Brings the light of a small lamp on a live circuit board to the front of its enclosure, and must not let itself be pushed in or pulled out.

Measured back from the enclosure's outer face:
- Wall: PC-ABS, 2.5 thick, with a straight round hole of 3.0.
- Board: front face at 12.4. The lamp, in line with the hole, takes up to 1.8 of the space before it.
- The neighbouring pipes are 8 mm away, centre to centre.

It is put in from behind, before the board. No glue. Four per product, 80,000 a year; flame class V0.

Clear polycarbonate carries the light, insulates and comes in V0. A turned shape with one collar moulds easily, parted and gated at that collar, so the end faces stay clean.

The stem in the wall is 2.85 across, with three narrow pointed ribs along it, 3.15 across their tips, that crush as it goes in and hold it without glue. They are 0.2 wide at the foot, and slope down at the front to lead it into the hole. A collar of 4.7, 1.2 thick, meets the wall's inner face: the pipe cannot be pulled out forward. Against a push from the front it has the ribs' grip and then the lamp: a tool narrower than the hole can still press it onto the lamp, the tallest one after 0.5.

It runs from 2.3 in front of the board, 0.5 clear of the tallest lamp, to 0.3 beyond the outer face, 10.4 in all. The bevelled front end stands just proud, so it can be seen from the side. Behind the collar the stem tapers slightly for the mould.

Without that gap, moulding tolerance or a finger on the front end could press on the lamp and its solder joints. With it, a finger pushes the front end flush, by 0.3, and stops at the wall with 0.2 to spare.

The ribs are there because a smooth press fit fails both ways. With a modulus of 2300 MPa for both plastics, a plain stem of 3.08 keeps 2300 x 0.08 / 3.0 / 2 = 31 MPa of tension round the hole, where PC-ABS should carry no more than about 15 for years, so the wall may crack; yet ±0.05 on both stem and hole can leave it loose.

With the same ±0.05, the ribs are always 0.05 to 0.25 larger than the hole, and the stem between them stays clear of it. At the tightest, each rib is crushed to a flat 0.17 wide, which presses with about 120 MPa, twice the yield stress of polycarbonate. Spread round the hole that is 3 x 0.17 x 120 / (3.14 x 2.95) = 6.6 MPa, and the tension in the wall between the ribs is twice as much, about 13 MPa.

The part in build123d (millimetres):

```python
"""Light pipe. Pressed into the enclosure's wall; its collar and the LED just behind it keep it captive.

z runs forward; the enclosure's outer face is at z = 157.
"""

from build123d import *

PCB_T = 1.6
BOX_HALF, BOX_Y, BOX_SEAM, BOX_FRONT = 50, (-84, 1), 135, 157
BOX_ROWS = [(BOX_SEAM, BOX_HALF, *BOX_Y), (145, 49.7, -82.2, -2.6), (154.5, 49.3, -78.2, -8.2)]
LAMP_D = 3
BOARD_Z = 143


def outline(*corners):
    """A face through corners; four numbers are an arc, through the first two to the last two."""
    edges, here = [], corners[0]
    for to in (*corners[1:], corners[0]):
        edges.append(Edge.make_line(here, to) if len(to) == 2 else Edge.make_three_point_arc(here, to[:2], to[2:]))
        here = to[-2:]
    face = Face(Wire(edges))
    return face if face.normal_at().Z > 0 else -face


r, ceiling, foot = LAMP_D / 2, BOX_ROWS[-1][0], BOARD_Z + PCB_T + 2.3  # 0.5 clear of the tallest lamp
stem, tip = r - 0.075, r + 0.075
# a pointed rib that crushes in the hole; it starts inside the collar and slopes into the stem at the front
point = outline((-0.3, -0.2), (0, 0), (-0.3, 0.2))
rib = loft([Pos(x, 0, z) * point for x, z in ((tip, ceiling - 1), (tip, BOX_FRONT - 0.5), (stem - 0.05, BOX_FRONT))], ruled=True)
with BuildPart() as pipe:
    revolve(Plane.XZ * outline((0, foot), (r - 0.2, foot), (r, ceiling - 1.2), (r + 0.85, ceiling - 1.2), (r + 0.85, ceiling), (stem, ceiling),
                               (stem, BOX_FRONT), (stem - 0.3, BOX_FRONT + 0.3), (0, BOX_FRONT + 0.3)), Axis.Z)
    add([Rot(Z=angle) * rib for angle in (0, 120, 240)])

result = pipe.part
```
